An oil-filled capacitor can, 43.5 mm in bore with a 0.5 mm wall, needs a tight lid that also works as its safety device: near 6 bar the lid must bulge and lift two rivets by about 2 mm, tearing two welds of 210 N each. The rivets stand 20.62 mm apart, each in a plastic bushing that sits on the lid with a 9 mm seat and enters it with a 6.2 mm spigot, whose four keys are 1.6 mm wide and reach 8 mm across; below each lies a 12 mm gasket, 2.2 mm thick when squeezed. A terminal may be twisted with 0.34 N·m, the next can is 47.5 mm away, oil is filled in under vacuum above a passage 13 mm off centre, square to the line of the rivets, and 40,000 a year are made.

The lid has to yield as a diaphragm, yet hold a seam and resist the bushings' keys. I form it from 0.3 mm DC01 steel and tin it, so that the fill hole can be soldered shut. At 6 bar the gas pushes with 0.6 MPa x 1,490 mm² = 890 N against 420 N for both welds; the seam carries the rest.

The deck lies 4 mm below the rim. The rim wraps round the can's folded edge and up under it as a double seam, 46.7 mm across, which leaves 0.8 mm to the next can's seam.

Two bosses rise 1.5 mm and take in most of each gasket's height. Their sides slope from 5.2 to 8 mm radius, shallow enough to form in thin sheet.

The keyed holes are 0.1 mm larger all round than the spigots. At 0.34 N·m each key presses on 0.25 mm² with about 98 MPa. The fill hole is 1.6 mm wide, small enough for a drop of solder.

CAD program (OpenSCAD, mm):

```openscad
// Cover. The rim wraps round the can's hook and up under it.

$fn = 128;

CAN_R = 22.25;
CAN_H = 98.5;
CAN_T = 0.5;
COVER_T = 0.3;  // the cover is the interrupter's diaphragm
BORE_R = CAN_R - CAN_T;
SEAM_R = CAN_R + CAN_T + 2 * COVER_T;
SEAM_H = 3.4;
SEAM_LAP = 1.3;
DECK_Z = CAN_H - 4;
COVER_BEND = 0.75;
BOSS_TOP = 5.2;
BOSS_FOOT = 8;
BOSS_H = 1.5;
FILL_X = -13;
FILL_D = 1.6;
POLE_PITCH = 20.62;
POLES = [[0, -POLE_PITCH / 2], [0, POLE_PITCH / 2]];
BUSHING_Z = DECK_Z + BOSS_H;
SPIGOT_R = 3.1;
KEY_R = 4;
KEY_W = 1.6;
KEY_PLAY = 0.1;

inner = BORE_R - COVER_T / 2;
outer = SEAM_R - COVER_T / 2;
fold = (CAN_T + COVER_T) / 2;
deck = DECK_Z - COVER_T / 2;
top = CAN_H - COVER_T / 2;
z = CAN_H - SEAM_H + COVER_T / 2 + fold;

function arc(centre, r, from, to) =
    let (steps = ceil(abs(to - from) / 12))
    [for (i = [0:steps])
        let (a = from + (to - from) * i / steps)
        centre + r * [cos(a), sin(a)]];

function reversed(points) = [for (i = [len(points) - 1:-1:0]) points[i]];

// The wall's middle line, moved sideways by s: up on the deck, out on the rim.
function wall_line(s) = concat(
    [[0, deck + s]],
    arc([inner - COVER_BEND, deck + COVER_BEND], COVER_BEND - s, -90, 0),
    arc([inner + COVER_BEND, top - COVER_BEND], COVER_BEND + s, 180, 90),
    arc([outer - COVER_BEND, top - COVER_BEND], COVER_BEND + s, 90, 0),
    arc([outer - fold, z], fold + s, 0, -180),
    [[outer - 2 * fold - s, z + SEAM_LAP]]
);

// A boss's middle line, moved up by s.
function boss_line(s) =
    let (
        boss_top = BUSHING_Z - COVER_T / 2,
        bend = 2 * COVER_BEND,
        slope = atan2(boss_top - deck, BOSS_FOOT - BOSS_TOP),
        setback = bend * tan(slope / 2)
    )
    concat(
        [[0, boss_top + s]],
        arc([BOSS_TOP - setback, boss_top - bend], bend + s, 90, 90 - slope),
        arc([BOSS_FOOT + setback, deck + bend], bend - s, -90 - slope, -90),
        [[BOSS_FOOT + 1, deck + s]]
    );

// A round shell between two lines.
module drawn_shell(over, under) {
    rotate_extrude()
        polygon(concat(over, reversed(under)));
}

// The cover's shell, with bosses for the bushings.
module formed_cover() {
    difference() {
        drawn_shell(wall_line(COVER_T / 2), wall_line(-COVER_T / 2));
        for (pole = POLES)
            translate(pole)
                cylinder(r = BOSS_FOOT + 0.5, h = CAN_H);
    }
    for (pole = POLES)
        translate(pole)
            drawn_shell(boss_line(COVER_T / 2), boss_line(-COVER_T / 2));
}

// The outline of a bushing's spigot with its four keys.
module keyed_spigot(play = 0) {
    circle(SPIGOT_R + play);
    for (turn = [0, 90])
        rotate(turn)
            offset(r = KEY_PLAY + play, $fn = 32)
                offset(delta = -(KEY_PLAY + play))
                    square([2 * (KEY_R + play), KEY_W + 2 * play], center = true);
}

// A keyed hole for each bushing, and the fill hole.
difference() {
    formed_cover();
    linear_extrude(CAN_H) {
        for (pole = POLES)
            translate(pole)
                keyed_spigot(KEY_PLAY);
        translate([FILL_X, 0])
            circle(d = FILL_D);
    }
}
```
